A patient's forearm lies in a cradle beside the bar that carries it. We need the plate that joins the two, from underneath.

Measure x along the forearm from the middle of the slide block, y across from the forearm's line.
- Cradle above and slide block below are clamped to the plate by three M4 screws on y = 0, at x = −21.5, 7.5 and 36.5. The block is 36 mm wide and 119 mm long.
- The bar's underside is 34 mm wide about y = 85. It has four M4 threads, 60 mm apart along and 26 mm across, for knurled screws with 16 mm heads.
- Therapists must be able to shift the cradle 24 mm along the bar without taking screws out.
- For the other arm the plate is turned end for end and goes onto the same threads.

The patient may lean on the cradle with 200 N. One per machine, 200 a year.

A flat plate does the whole job, so it is laser-cut from 6 mm aluminium and drilled in a jig. It measures 108 × 124 mm and reaches from the slide block's outer edge to 4 mm past the bar.

Four slots, 4.3 mm wide, give the 24 mm of travel. They run from x = −42 to −18 and from 18 to 42, so they are symmetrical about the middle, and the plate fits the same threads when it is turned round. The cradle's three screws have plain 4.5 mm holes.

A window of 64 × 32 mm between cradle and bar saves about 32 g on a part that the patient has to move. The two webs beside it are 44 mm wide together. The lean bends them with 200 × 60 = 12,000 N mm, which gives 12,000 / (44 × 6² / 6) = 45 MPa; across the inner pair of slots it is about the same. The window's 8 mm corners keep the peaks low.

The part in OpenSCAD (millimetres):

```openscad
/* Forearm plate. Its slots let cuff and slide move towards the elbow; turned end for end with them, it serves the bar's other side.

Here x is measured from the forearm bar's pivot at the elbow; the middle of the slide block is at x = 143.5. */

$fn = 96;

CLEAR_4 = 4.5;

function pm(a, about = 0) = [about - a, about + a];

ARM_OFFSET = 85;
FORE_BAR = [34, 25];
CRADLE_X = 151;
FORE_PLATE_T = 6;
CRADLE_SCREWS = [for (x = concat([CRADLE_X], pm(29, CRADLE_X))) [x, 0]];
SLIDE_X = [84, 203];
SLIDE_W = 36;
SLIDE_MID = (SLIDE_X[0] + SLIDE_X[1]) / 2;
FORE_CUFF_TRAVEL = 24;
FORE_PLATE_SCREWS = [
    for (x = pm(30, SLIDE_MID - FORE_CUFF_TRAVEL / 2), y = pm(13, ARM_OFFSET)) [x, y]
];

module oblong(xs, ys, r) {
    hull()
        for (x = [xs[0] + r, xs[1] - r], y = [ys[0] + r, ys[1] - r])
            translate([x, y]) circle(r);
}

linear_extrude(FORE_PLATE_T)
    difference() {
        oblong(pm(54, SLIDE_MID), [-SLIDE_W / 2, ARM_OFFSET + FORE_BAR[0] / 2 + 4], 4);
        oblong(pm(32, SLIDE_MID), [28, 60], 8);
        for (p = FORE_PLATE_SCREWS)
            oblong([p[0] - 2.05, p[0] + FORE_CUFF_TRAVEL + 2.05], pm(2.15, p[1]), 2.15);
        for (p = CRADLE_SCREWS)
            translate(p) circle(d = CLEAR_4);
    }
```
